- Encloses the motor, gear and cables of a robot's rotary head.
- Datum: turning axis x = y = 0, head's underside z = 0, front toward −y.
- Inside: housings 51.6 square up to z = 83, then a 40 mm motor and its leads, fed from a 280 V DC bus. The cover must therefore be earthed.
- Behind: a spine 44 wide with its front at y = 25.8, over the full height. A wider bracket starts at y = 33, and the heads of its screws stand forward to y = 30.8.
- On top: a lid 56 square from z = 197. Its spigot, 51.8 wide, hangs down to z = 189, with M3 threads in both sides at y = ±12, z = 193.5.
- The front housing has an M3 thread at x = 0, z = 12.
- It must come off downward without dismantling the head; 200 mm are free below with the Z axis at its top and the tool off. Only the output shaft stands there, 15 in diameter on the turning axis, down to z = −20.
- No load but handling. Clean, dry rooms. 400 a year.

The cover has to slide over the whole head from below, so it needs one section from end to end and an open back for the spine. That is an extrusion: 6063-T6, sawn to 197 mm, with five drilled holes and an anodised surface. At this length it just leaves downward in the 200 mm available: after 197 mm it is clear of the housings, and it then comes away forward, as the shaft passes out through the open back.

Outside it is 56 square, like the lid, and the walls are 2 thick. An extruded 52 varies by about ±0.4 mm, and at 51.6 the cover has no play on the housings and is 0.2 mm too narrow for the lid's spigot. The inside is therefore toleranced 52 +0.8/0 both ways, and the opening at the back 44.6 +0.8/0. That leaves 0.2 to 0.6 mm beside the housings and 0.1 to 0.5 mm beside the spigot, so the cover slides on at either limit. With its side screws tightened evenly, it may stand up to 0.4 mm proud of the lid at the left and the right and, as the front screw draws it back onto the housing, up to 1 mm at the back. At the back, two short flanges turn inward and stop 0.3 to 0.7 mm from the spine. They hide the gap and stiffen the open edges. Their outer face at y = 28, or 29 at the most (−25.8 + 52.8 + 2), stays at least 1.8 mm clear of the screw heads on the wider bracket.

One screw at the front holds the bottom, and two on each side hold the top to the lid's spigot. Toothed washers under all five heads bite through the anodising and earth the cover through its screws. As the threads may be anodised too, the path from the cover to the robot's earth is measured on every head before it is powered.

CAD program (CadQuery, mm):

```python
"""R cover."""

import cadquery as cq

SIDES = (-1, 1)
CLEARANCE = {2.5: 2.9, 3: 3.4, 4: 4.5, 5: 5.5, 6: 6.6}
R_SIZE, R_HEIGHT, R_WALL = 56, 200, 2
R_SPINE = (22, 33, 40, 31)  # half width, its back, the wings' back, their half width
R_LID = (3, 8)
R_LID_SCREWS, R_LID_SCREWS_DOWN = 12, 3.5
R_FRONT_SCREW = 12

R_COVER = R_HEIGHT - R_LID[0]
R_LID_UP = R_COVER - R_LID_SCREWS_DOWN


def r_cover_profile():
    """Its inside is toleranced 52 +0.8/0 both ways and its opening 44.6 +0.8/0, so that it slides over the head at either limit"""
    half, inner, lip = R_SIZE / 2, R_SIZE / 2 - R_WALL, R_SPINE[0] + 0.3
    outside = cq.Workplane("XY").rect(2 * half, 2 * half).extrude(R_COVER).edges("|Z").fillet(4)
    inside = cq.Workplane("XY").rect(2 * inner, 2 * inner).extrude(R_COVER).edges("|Z").fillet(2)
    opening = cq.Workplane("XY").center(0, half / 2).rect(2 * lip, half).extrude(R_COVER)
    return outside.cut(inside).cut(opening)


def r_lid_pattern():
    return [(s * R_LID_SCREWS, R_LID_UP) for s in SIDES]


# housing
housing_hole = cq.Workplane("XZ").center(0, R_FRONT_SCREW).circle(CLEARANCE[3] / 2).extrude(R_SIZE)

# lid, right and left
lid_holes = cq.Workplane("YZ").pushPoints(r_lid_pattern()).circle(CLEARANCE[3] / 2).extrude(R_SIZE, both=True)

result = r_cover_profile().cut(housing_hole).cut(lid_holes)
```
